- A balance beam under a carrier's battery turns on a 12 mm cross pin. One bearer on each side of the beam holds the pin.
- Datum: the base plate's top, below the pin. The pin's axis is 19 mm up.
- The beam is 15.9 mm wide. A flanged plastic bush, 14 mm outside and 12 mm long with a 1 mm flange toward the beam, goes into each bearer.
- The base plate is 6.35 mm aluminium and bends easily. Stiff cross walls stand on it 187 mm before and behind the pin.
- Load: 1,070 N on the pin, up or down, shared by the two bearers.
- Headroom: 34 mm, up to the ends of the clamp screws under the battery drawer. They pass over the bearers when it slides out.
- Quantity: 80 a year. Dry, some dust.

A short block would hold the pin, but it would load the thin base plate in the middle of its span. The bearer is therefore a bar 320 mm long, which leads the force out almost to the cross walls.

With 535 N at the middle and the outer screws 296 mm apart, the moment is 40 N m. A 12.7 × 31.75 mm bar of 6061-T6, weakened by the 14 mm bore, sees about 26 MPa. These are stock bar sizes, so the part is only sawn to length, drilled and tapped, and its bore reamed to 14 H7 to grip the bush. The height stays under the drawer, and the width holds the 12 mm bush.

Four M6 threads, 16 mm deep, enter from below at 50 and 148 mm either side of the pin. The outer pair carries the load to the walls; the inner pair holds the plate against the bar.

The bore lies 19 mm up and has a 0.5 mm lead-in on the face toward the beam, where the bush is pressed in. Turned round, the same part serves the beam's other side.

The model, in OpenSCAD:

```openscad
// Beam bearer. One on each side of the beam leads the load on its pin along the base to the bulkheads.

$fn = 96;
eps = 0.01;

PITCH = 1.0; // M6
BASE_TOP = 52;
PIN_EDGE = 0.5;
BEAM_Z = 71;
BEAM_BUSH = 14;
BEARER_T = 12.7;
BEARER_H = 31.75;
BEARER_L = 320;
BEARER_SCREW_Y = [-148, -50, 50, 148];
BEARER_THREAD = 16;

// Blind tapped hole, drilled three pitches past the thread.
module tapped(size, depth) {
    translate([0, 0, -eps]) {
        cylinder(d = size, h = depth + eps);
        cylinder(d = size - PITCH, h = depth + 3 * PITCH + eps);
    }
}

// Through bore along -z, with a 45 degree countersink at its mouth.
module bearer_bore() {
    r = BEAM_BUSH / 2;
    translate([0, 0, -BEARER_T - eps])
        cylinder(r = r, h = BEARER_T + 2 * eps);
    translate([0, 0, -PIN_EDGE])
        cylinder(r1 = r, r2 = r + PIN_EDGE + eps, h = PIN_EDGE + eps);
}

module bearer() {
    difference() {
        translate([-BEARER_T / 2, -BEARER_L / 2, 0])
            cube([BEARER_T, BEARER_L, BEARER_H]);
        translate([BEARER_T / 2, 0, BEAM_Z - BASE_TOP])
            rotate([0, 90, 0])
                bearer_bore();
        for (y = BEARER_SCREW_Y)
            translate([0, y, 0])
                tapped(6, BEARER_THREAD);
    }
}

bearer();
```
